A rotary actuator's upper shaft bearing needs a housing that closes the hole the shaft was fitted through. Let z = 0 be the floor of the body's recess, 58.3 in diameter and 5 deep, with a 43 H7 hole going on down.

The bearing is 35 x 10, and under its inner ring the shaft has a shoulder at z = -8.2. Leave 0.2 between the two as the shaft's end play. The bearing brings up to 2.1 kN sideways and 196 N upward. Pistons run in a cross bore below that cuts the 43 hole away, so along that bore only 1.2 mm of the hole's wall is left. Nothing of yours may go below z = -9.

Four M4 pan-head screws, heads 7 x 2.6, go into the body on a 50 mm circle. The customer's bracket lies flat on the body's top, z = 5, and centres on a 30 mm pilot 2.2 high. The shaft is 17 mm. 2,000 a year, used indoors.

Sideways force must reach the body without loading the screws, so a spigot of 42.98 fits the 43 hole closely. The screws then only hold the cap down: 196 / 4 = 49 N each.

Bearing seat and spigot have to be concentric, and turning both in one chucking gives that. The cap is 6061-T6 bar, milled for the screws and anodised.

The seat is 34.98 for a press fit, which leaves a 4 mm wall in the spigot. It ends at z = 2.0, and the bearing is pressed home against that floor. Its lower face is then at z = -8.0, 0.2 above the shaft's shoulder. A relief inside 28 keeps the floor off the inner ring.

The flange is 58 x 5, flush with the body. Notches 8 wide and 3 deep sink the screw heads 0.4 below the bracket. The 30 x 2.2 pilot stands on top, with a 17.4 hole that clears the shaft by 0.2.

The spigot is 8.2 long, but along the cross bore just 1.2 of wall meets it. That spot needs a load test.

The part in CadQuery (millimetres):

```python
"""Shaft cap. z = 0 is the underside of the flange."""

import cadquery as cq

EDGE = 0.3
LEAD_IN = 0.5
SIDE = 76
TOP = SIDE / 2
CAP_BORE = 43
BEARING_OD = 35
BEARING_W = 10
SEAT_D = BEARING_OD - 0.02  # N7
LOWER_SEAT = -35.2
RING_RELIEF_D, RING_RELIEF = 28, 0.5
END_PLAY = 0.2  # of the shaft between the inner rings
SHOULDER_SPAN = 50
LOWER_SHOULDER = LOWER_SEAT + BEARING_W
UPPER_SHOULDER = LOWER_SHOULDER + SHOULDER_SPAN
CAP_D, CAP_T = 58, 5
PILOT_D, PILOT_H = 30, 2.2
CAP_SPIGOT_D, CAP_SPIGOT_L = CAP_BORE - 0.02, 8.2  # g7, so that the spigot takes the tooth force and the screws only hold it down
CAP_HOLE = 17.4
CAP_SEAT = UPPER_SHOULDER + BEARING_W + END_PLAY - (TOP - CAP_T)  # over the flange's underside
CAP_SCREW_CIRCLE = 50
CAP_SCREW_HOLE = 4.5
NOTCH_W, NOTCH_DEPTH = 8, 3


def turned(*outline):
    """A solid of revolution about z, from (radius, z) corners."""
    return cq.Workplane("XZ").polyline(outline).close().revolve(360, (0, 0, 0), (0, 1, 0))


blank = turned((CAP_HOLE / 2, CAP_T + PILOT_H), (PILOT_D / 2 - EDGE, CAP_T + PILOT_H), (PILOT_D / 2, CAP_T + PILOT_H - EDGE), (PILOT_D / 2, CAP_T),
               (CAP_D / 2 - EDGE, CAP_T), (CAP_D / 2, CAP_T - EDGE), (CAP_D / 2, EDGE), (CAP_D / 2 - EDGE, 0), (CAP_SPIGOT_D / 2, 0),
               (CAP_SPIGOT_D / 2, LEAD_IN - CAP_SPIGOT_L), (CAP_SPIGOT_D / 2 - LEAD_IN, -CAP_SPIGOT_L), (SEAT_D / 2 + LEAD_IN, -CAP_SPIGOT_L),
               (SEAT_D / 2, LEAD_IN - CAP_SPIGOT_L), (SEAT_D / 2, CAP_SEAT), (RING_RELIEF_D / 2, CAP_SEAT),
               (RING_RELIEF_D / 2, CAP_SEAT + 2 * RING_RELIEF), (CAP_HOLE / 2, CAP_SEAT + 2 * RING_RELIEF))

notches = (
    cq.Workplane("XY", origin=(0, 0, CAP_T))
    .polarArray(CAP_SCREW_CIRCLE / 2 + NOTCH_W / 2, 45, 360, 4)
    .slot2D(2 * NOTCH_W, NOTCH_W)
    .extrude(-NOTCH_DEPTH)
)
screw_holes = (
    cq.Workplane("XY", origin=(0, 0, CAP_T))
    .polarArray(CAP_SCREW_CIRCLE / 2, 45, 360, 4)
    .circle(CAP_SCREW_HOLE / 2)
    .extrude(-CAP_T - CAP_SPIGOT_L)
)

result = blank.cut(notches).cut(screw_holes)
```
